Four nylon wheels let a hanging cabinet roll along a wet facade, and each needs a fixed journal. You're designing that journal.

It stands on a painted steel end wall and is clamped there by one M12 bolt through its middle, with a 24 mm washer under the head. The wheel is 60 mm wide with a 20 mm bore, and its near face should run about 23 mm from the end wall. It must turn freely after the bolt is fully tightened, also when the nylon has swollen in rain.

When the cabinet swings back against the facade, take 500 N across the wheel's middle, 53 mm from the end wall. Paint and water get everywhere. Yearly need: 80.

The bolt should clamp the journal and never the wheel. So the sleeve is 83.8 mm long: a 22.2 mm foot, then 61.6 mm of journal for the 60 mm wheel. That leaves 1.6 mm of end play under the washer, which also keeps the wheel on.

The journal is 19.7 mm in diameter. Its 0.3 mm of clearance in the bore leaves room for swollen nylon. The foot is 34 mm across, to spread the clamping force on the painted wall and resist tilting. A 12.5 mm bore passes the bolt.

At the step, 500 N × 31 mm = 15.5 N m acts on about 630 mm³, or 25 MPa, without counting the bolt.

Water would rust a plain steel journal and roughen it, so I turn it from stainless 303 bar, part it off and face it. Chamfers of 0.5 mm help the wheel on.

The part in FreeCAD (millimetres):

```python
"""Wheel sleeve."""

import FreeCAD as App
import Part
from FreeCAD import Vector

WHEEL_W = 60
WHEEL_OUT = 23
WHEEL_BORE = 20
SLEEVE_FLANGE, SLEEVE_BORE, WHEEL_FLOAT = 34, 12.5, 1.6


def turned(*points):
    """A body of revolution about z through (radius, z) corners."""
    corners = [Vector(x, 0, z) for x, z in points]
    face = Part.Face(Part.makePolygon(corners + corners[:1]))
    return face.revolve(Vector(0, 0, 0), Vector(0, 0, 1), 360)


SLEEVE_L = WHEEL_OUT + WHEEL_W + WHEEL_FLOAT / 2

r, step, c = WHEEL_BORE / 2 - 0.15, WHEEL_OUT - WHEEL_FLOAT / 2, 0.5  # the nylon swells in rain
sleeve = turned(
    (SLEEVE_BORE / 2, 0),
    (SLEEVE_FLANGE / 2, 0),
    (SLEEVE_FLANGE / 2, step - c),
    (SLEEVE_FLANGE / 2 - c, step),
    (r, step),
    (r, SLEEVE_L - c),
    (r - c, SLEEVE_L),
    (SLEEVE_BORE / 2, SLEEVE_L),
)

result = sleeve
Part.show(result)
```
